A welded vehicle frame, 676 mm square outside, needs a member along each side at floor level and another at the top, 200 a year. Measured from the member's rear end, 40 mm square posts meet it at 20 and 656 mm, cross members of the same section meet its inner face at 20 and 656 mm, at the top also at 108, and all outer faces must lie flush behind flat body panels, which are fixed to the posts. In the worst case, a robot arm's pedestal presses the top member down with 1 kN at the 108 mm joint; the greenhouse air is wet, and the frame is painted after welding.

The neighbours settle the outside: 40 mm square to lie flush with the posts, and 676 mm long so that the cross members fit between two of these. I am left with the wall.

The load acts 88 mm from one post in a span of 636, so the bending moment is 1,000 x 88 x 548 / 636 = 76 N m. Square tube with a 3 mm wall has a section modulus of about 5,000 mm³, which gives 15 MPa. S235 has ample reserve, and the wall is thick enough to arc weld without burning through.

No panel is screwed to this member, so it needs no threads and no thicker wall. That leaves a plain length, sawn square at both ends from stock tube, and the same piece serves at all four places.

A plain length alone misses one need: posts and cross members meet only its sides, so both 34 mm square ends stay open, and wet air rusts the inside, where no paint reaches. I therefore close each end with a 3 mm steel plate, 33 mm square, set 3 mm deep so that the weld stays behind the panels, and welded all round before painting. The program draws each plate as welded, with the 0.5 mm gap round it filled.

The part in FreeCAD (millimetres):

```python
"""Side rail."""

import FreeCAD as App
import Part
from FreeCAD import Vector

FRAME = dict(side=676, tube=40, wall=3, corner=4)
END_PLATE = dict(t=3, sunk=3)  # cut 33 square, and welded all round


def rounded_bar(side, corner, length):
    """A square bar on the Z axis, with its long edges rounded."""
    bar = Part.makeBox(side, side, length, Vector(-side / 2, -side / 2, 0))
    long_edges = [e for e in bar.Edges if e.BoundBox.ZLength > length / 2]
    return bar.makeFillet(corner, long_edges)


side = FRAME["tube"]
wall = FRAME["wall"]
corner = FRAME["corner"]
length = FRAME["side"]

tube = rounded_bar(side, corner, length).cut(rounded_bar(side - 2 * wall, corner - wall, length))

plates = []
for z in (END_PLATE["sunk"], length - END_PLATE["sunk"] - END_PLATE["t"]):  # drawn into the wall, as the weld joins them
    plate_side = side - wall
    plates.append(Part.makeBox(plate_side, plate_side, END_PLATE["t"], Vector(-plate_side / 2, -plate_side / 2, z)))

result = tube.multiFuse(plates).removeSplitter()
Part.show(result)
```
